We need 20,000 pinion shafts a year for the condenser lift of a microscope, each turned by a knob on the left and holding the condenser's height by friction. From the middle of a 10 mm wide rack of module 0.5, whose pitch line passes 5 mm from the shaft's axis, two cheeks stand at about 18 to 24 mm on either side, bored 11.5 mm on the left and 8 mm on the right, with flat outer faces 16 mm across. The knob is moulded in ABS; its boss ends 28 mm to the left and has a 4.5 mm hole, straight for its first 7 mm; on the right come a wave washer that gives 25 N at 0.6 mm height, a 1.6 mm thick M6 washer and an M6 lock nut, and the torque reaches 90 N mm.

Shaft and teeth are one piece, turned from free-cutting steel, hobbed and blackened. It goes in from the left, so every diameter that enters must pass the 11.5 mm bore: the 20 teeth measure 11 mm over their tips.

- Journals of 11.46 and 7.96 mm leave 0.04 mm in their bores.
- Between teeth and left journal the shaft is 8.5 mm, and on the right it is 7.96 mm. Both lie below the 8.75 mm root, so the hob runs out freely.
- A 14 mm flange bears on the left cheek and backs up the knob.
- The right journal ends in a shoulder 0.6 mm outside the cheek. The nut clamps the plain washer on that shoulder, so the wave washer keeps its height and its 25 N however hard the nut is tightened.
- The knob's seat is 4.57 mm, a press fit in the 4.5 mm hole.
- Two flats milled on the flange, 12 mm across, let a thin spanner hold the shaft while the lock nut goes on. An M6 lock nut can take up to 3 N m to turn on its thread alone, and the knob slips on its seat at about 0.9 N m (19 MPa of pressure, friction 0.2). The flats take up the 3 mm next to the knob; the last 1 mm stays round and bears on the cheek.

One turn lifts 31.4 mm.

CAD program (CadQuery, mm):

```python
"""Condenser pinion."""

from math import acos, cos, degrees, pi, radians, sin, tan
import cadquery as cq

FIT = 0.04  # comes off a shaft that runs or slips in its bore
WAVE_H = 0.6  # of a wave washer as fitted


def polar(radius, angle):
    return radius * cos(radians(angle)), radius * sin(radians(angle))


RACK_W = 10
MODULE, BACKLASH, PRESSURE_ANGLE = 0.5, 0.04, 20
LIFT_PINION = (20, 0)  # teeth, shift


def tip_d(gear):
    count, shift = gear
    return MODULE * (count + 2 + 2 * shift)


def steps(start, *lengths):
    """A turned profile of (diameter, z) from cylinders, each given as (diameter, z at its end)."""
    return [point for (_, z0), (d, z1) in zip([(0, start), *lengths], lengths) for point in ((d, z0), (d, z1))]


CHEEK_Y = 24
CHEEK_BORES = (11.5, 8)
LIFT_KNOB_Y = 42
LIFT_SEAT_D = 4.5
LIFT_END = 34
LIFT_FLATS = 12  # across the flange, for a thin spanner that holds the shaft while the lock nut goes on
# the 8.5 length runs on through the pinion as its core
LIFT_SHAFT = steps(7 - LIFT_KNOB_Y, (LIFT_SEAT_D + 0.07, -28), (14, -CHEEK_Y), (CHEEK_BORES[0] - FIT, -17), (8.5, RACK_W / 2),
                   (CHEEK_BORES[1] - FIT, CHEEK_Y + WAVE_H), (6, LIFT_END))


def turned(outside):
    points = [(d / 2, z) for d, z in [*outside, (0, outside[-1][1]), (0, outside[0][1])]]
    return cq.Workplane("XZ").polyline(points).close().revolve(360, (0, 0, 0), (0, 1, 0))


def teeth(gear, z0, z1):
    """An involute gear with a tooth on +x."""
    count, shift = gear
    pitch_r, angle = MODULE * count / 2, radians(PRESSURE_ANGLE)
    base_r, tip_r = pitch_r * cos(angle), tip_d(gear) / 2
    root_r = tip_r - 2.25 * MODULE
    at_base = (MODULE * (pi / 2 + 2 * shift * tan(angle)) - BACKLASH) / (2 * pitch_r) + tan(angle) - angle
    start_r = max(base_r, root_r + 0.1)

    def flank(tooth, side):
        rolls = [(r, acos(min(base_r / r, 1))) for r in (root_r, start_r, (start_r + tip_r) / 2, tip_r)]
        return [polar(r, tooth * 360 / count + side * degrees(at_base - tan(a) + a)) for r, a in rolls]

    outline = cq.Workplane("XY", origin=(0, 0, z0))
    for k in range(count):
        a, b = flank(k, -1), flank(k, 1)[::-1]
        outline = outline.lineTo(*a[0]) if k else outline.moveTo(*a[0])
        outline = (
            outline.lineTo(*a[1])
            .threePointArc(a[2], a[3])
            .lineTo(*b[0])
            .threePointArc(b[1], b[2])
            .lineTo(*b[3])
        )
    return outline.close().extrude(z1 - z0)


def flats(across, z):
    """What two flats take off the flange, from z toward the knob."""
    return cq.Workplane("XY", origin=(0, 0, z)).pushPoints([(s * (across / 2 + 5), 0) for s in (-1, 1)]).rect(10, 20).extrude(-5)


# 1 mm of the flange stays round on the cheek
result = turned(LIFT_SHAFT).cut(flats(LIFT_FLATS, -CHEEK_Y - 1)).union(teeth(LIFT_PINION, -RACK_W / 2, RACK_W / 2))
```
